At the foot of a robot's column a supply hose, 82 mm outside, starts its way to the tool. Two bought clamps grip it there, and this bracket carries them beyond the edge of the casting.

The column offers a level pad with two M10 threads: the datum at (0, 0), and (130, 20). The clamp centres are at (−5, −127) and (195, −200), and the hose passes both heading 20° clockwise from x. Two M8 screws hold each clamp, 70 either side of its centre, square to the hose. All clamp feet stand at one height, no more than 15 above the pad.

The hose can load each clamp with about 200 N up or down, an estimate. The place is open to weld spatter. One per robot, 150 robots a year.

With both clamps at one height the bracket can stay flat: S355, 10 mm thick, laser-cut, tapped, chamfered and powder-coated. Folding would add nothing.

From the middle of the two fixing holes a strip 52 wide runs out to the first clamp and turns there to the second. The shape follows the hose's line and leaves out the corner a full plate would have. A cross piece 36 wide lies under each clamp.

Because the strip turns, the far clamp also twists it. Along the strip's first leg the clamps are 154 and 128 mm from the fixing: 200 N at each makes 56 N·m, or 65 MPa on 52 × 10. The far clamp stands 211 mm aside and adds 42 N·m of twist, about 27 MPa of shear. Together that is some 80 MPa, low for S355. The M8 threads are cut in the plate itself.

The part in CadQuery (millimetres):

```python
"""Column bracket, flat on the pad at z = 0.

The origin is on the axis about which the column turns; the brief's datum, the first M10 thread, lies at (70, -440) here.
"""

import math
import cadquery as cq


def polar(r, angle, x=0, y=0):
    return x + r * math.cos(math.radians(angle)), y + r * math.sin(math.radians(angle))


CLEARANCE = {3: 3.4, 4: 4.5, 5: 5.5, 6: 6.6, 8: 9, 10: 11, 12: 13.5, 16: 17.5, 20: 22, 24: 25}
BAR_SHEET = 10  # the flat brackets of the dress pack
DECK_BOLTS = 10, [(70, -440), (200, -420)]  # thread and points
CLAMP_BOLTS = 8, [(0, -70), (0, 70)]
COLUMN_CLAMPS = [(65, -567, -20), (265, -640, -20)]  # x, y and heading on their bracket


def midpoint(a, b):
    return (a[0] + b[0]) / 2, (a[1] + b[1]) / 2


def bar(a, b, r):
    """A flat bar with round ends of radius r about two points."""
    angle = math.degrees(math.atan2(b[1] - a[1], b[0] - a[0]))
    return cq.Workplane("XY").center(*midpoint(a, b)).slot2D(math.dist(a, b) + 2 * r, 2 * r, angle).extrude(BAR_SHEET)


deck_thread, fixing = DECK_BOLTS
clamp_thread, clamp_points = CLAMP_BOLTS
clamps = [[polar(v, heading + 90, x, y) for _, v in clamp_points] for x, y, heading in COLUMN_CLAMPS]
spine = [midpoint(*fixing)] + [c[:2] for c in COLUMN_CLAMPS]

bracket = bar(*fixing, 20)
for ends in zip(spine, spine[1:]):
    bracket = bracket.union(bar(*ends, 26))
for ends in clamps:
    bracket = bracket.union(bar(*ends, 18))

clearance_holes = cq.Workplane("XY").pushPoints(fixing).circle(CLEARANCE[deck_thread] / 2).extrude(BAR_SHEET)
tapped_holes = cq.Workplane("XY").pushPoints([p for ends in clamps for p in ends]).circle(clamp_thread / 2).extrude(BAR_SHEET)

result = bracket.cut(clearance_holes).cut(tapped_holes)
```
